On overload, a heater warms this strip until it bends and pushes a breaker's trip bar.
- Datum: midpoint between two rivets on the heater's upright face; y up, z away from the heater.
- Heater: 15 mm wide, with 2.5 mm rivets at x = -3.75 and 3.75. It gives about 8 W at 270 A. Its lower bend begins at y = -5.
- Trip bar: an M3 set screw, 4 mm long, at y = 36 pushes it toward +z. It must have moved 1.6 mm from cold for a full trip, against about 12 N (estimate).
- The set screw adjusts the trip current, with a key from the heater's side.
- Room: a magnet yoke's arms stand 17.6 mm apart from y = 4 to 13; the ceiling is at y = 41.3. On the trip bar, two armature rivets have heads 3.5 mm across at x = -5.5 and 5.5, y = 27, which reach to 1.8 mm from the heater's face.
- One per pole, three poles, 6,000 breakers: 18,000 a year.

Travel and force pull the thickness in opposite directions: a thin strip bends further, a thick one pushes harder. I chose 1.5 mm. A high-deflection grade then moves about 0.00002 x 36² / 1.5 = 0.017 mm per kelvin at the screw, so 1.6 mm takes roughly 90 K, plus what the load bends back. This needs testing with the real heater.

The weakest section is across the rivet holes, where 9.8 mm of width remain: 12 x 36 / (9.8 x 1.5² / 6) = 118 MPa. The root is as wide as the heater, 15 mm, to take up its heat. Above it the strip tapers to a waist, since the bending moment falls toward the screw, and widens again to 8 mm round the thread.

The waist, 5.5 mm wide from y = 23 to 31, passes between the armature's rivet heads. A plain taper to the tip strikes them and can keep the breaker from tripping: at y = 27 it is 10.7 mm wide and has 0.3 mm of room, but must move about 1.6 x (27 / 36)² = 0.9 mm. The heads stand 11 - 3.5 = 7.5 mm apart, which leaves the waist 1 mm on each side, and 0.6 mm once the trip bar has taken up its 0.4 mm of side play. The stress there is at most 12 x 13 / (5.5 x 1.5² / 6) = 76 MPa. The narrower strip gives about 0.07 mm more under the load, which costs some 4 K.

The active layer faces the heater, so the strip bends away from it toward the trip bar. A collar 1.1 mm high lengthens the M3 thread from 1.5 to 2.6 mm, which steadies the setting.

Each strip is pierced, collared, tapped and blanked lengthwise from the coil.

The part in build123d (millimetres):

```python
"""Bimetal. Its rivets lie on y = 0. The screw in its tip sets the trip current.
Here z points toward the heater, against the brief's z: the face z = 1.5 lies on the heater, and the collar rises on that side."""

import math
from build123d import *

UP = (0, 0, 1)
DOWN = (0, 0, -1)
BASED = (Align.CENTER, Align.CENTER, Align.MIN)
SIDES = (-1, 1)
CUT = Mode.SUBTRACT
SHEET = 1.5
COLLAR_H, SMALL_COLLAR_H = 1.3, 1.1
HEATER_W = 15
HEATER_RIVET_H = 19
HEATER_RIVET_X, HEATER_RIVET_HOLE, BIMETAL_END, BIMETAL_SHOULDER = HEATER_W / 4, 2.6, 4, 6
CALIBRATE_H = 55
CALIBRATE_SCREW = 3
BIMETAL_T = 1.5
WAIST_W, WAIST_Y0, WAIST_Y1 = 5.5, 23, 31  # passes between the heads of the armature's rivets


def tan(angle):
    return math.tan(math.radians(angle))


def facing(origin, way, x_dir=None):
    return Plane(origin=origin, z_dir=way, x_dir=x_dir or ((0, 1, 0) if way[0] else (1, 0, 0)))


def outline(points):
    """A flat face through (x, y) or (x, y, corner radius)."""
    points = [tuple(p) for p in points]
    if sum(a[0] * b[1] - a[1] * b[0] for a, b in zip(points, points[1:] + points[:1])) < 0:
        points.reverse()
    with BuildSketch() as face:
        Polygon(*[p[:2] for p in points], align=None)
        for x, y, radius in (p for p in points if len(p) > 2 and p[2]):
            fillet(face.vertices().sort_by_distance((x, y, 0))[0], radius)
    return face.sketch


def both_sides(half):
    """The corners of an outline that is symmetric about x = 0, from those of its right half."""
    return [*half, *((-p[0], *p[1:]) for p in reversed(half))]


def along_z(face, z0, z1, mode=Mode.ADD, draft=0):
    """Extrudes a face drawn in (x, y); with draft it narrows from z0 to z1."""
    face, way = Pos(0, 0, z0) * face.face(), UP if z1 > z0 else DOWN
    prism = extrude(face if face.normal_at().dot(Vector(way)) > 0 else -face, amount=abs(z1 - z0), mode=Mode.PRIVATE).solid()
    if draft:
        prism = prism.draft(prism.faces().sort_by(Axis.Z)[1:-1], facing((0, 0, z0), way), draft)
    add(prism, mode=mode)


def rounds(places, way, d, length, mode=Mode.ADD, end_d=None):
    """Cylinders, or cones to end_d, from each place along a way."""
    with Locations(*[facing(p, way).location for p in places]):
        if end_d is None:
            Cylinder(d / 2, length, align=BASED, mode=mode)
        else:
            Cone(d / 2, end_d / 2, length, align=BASED, mode=mode)


def pegs(places, d, z0, z1, mode=Mode.ADD, draft=0):
    end_d = d - 2 * abs(z1 - z0) * tan(draft) if draft else None
    rounds([(x, y, z0) for x, y in places], (0, 0, 1 if z1 > z0 else -1), d, abs(z1 - z0), mode, end_d)


def holes(places, d, z0, z1, draft=0):
    pegs(places, d, z0, z1, CUT, draft)


def shifted(places, way, by):
    return [Vector(p) + Vector(way) * by for p in places]


def collar(places, way, d, h=COLLAR_H, t=SHEET):
    rounds(shifted(places, way, t), way, d + t, h)
    rounds(places, way, d, t + h, CUT)


screw = CALIBRATE_H - HEATER_RIVET_H
with BuildPart() as strip:
    along_z(outline(both_sides([(HEATER_W / 2, -BIMETAL_END, 1), (HEATER_W / 2, BIMETAL_SHOULDER), (WAIST_W / 2, WAIST_Y0, 2), (WAIST_W / 2, WAIST_Y1, 2),
                                (BIMETAL_END, WAIST_Y1 + 2, 1), (BIMETAL_END, screw + BIMETAL_END, 1.5)])), 0, BIMETAL_T)
    collar([(0, screw, 0)], UP, CALIBRATE_SCREW, SMALL_COLLAR_H, BIMETAL_T)
    holes([(s * HEATER_RIVET_X, 0) for s in SIDES], HEATER_RIVET_HOLE, 0, BIMETAL_T)

result = strip.part
```
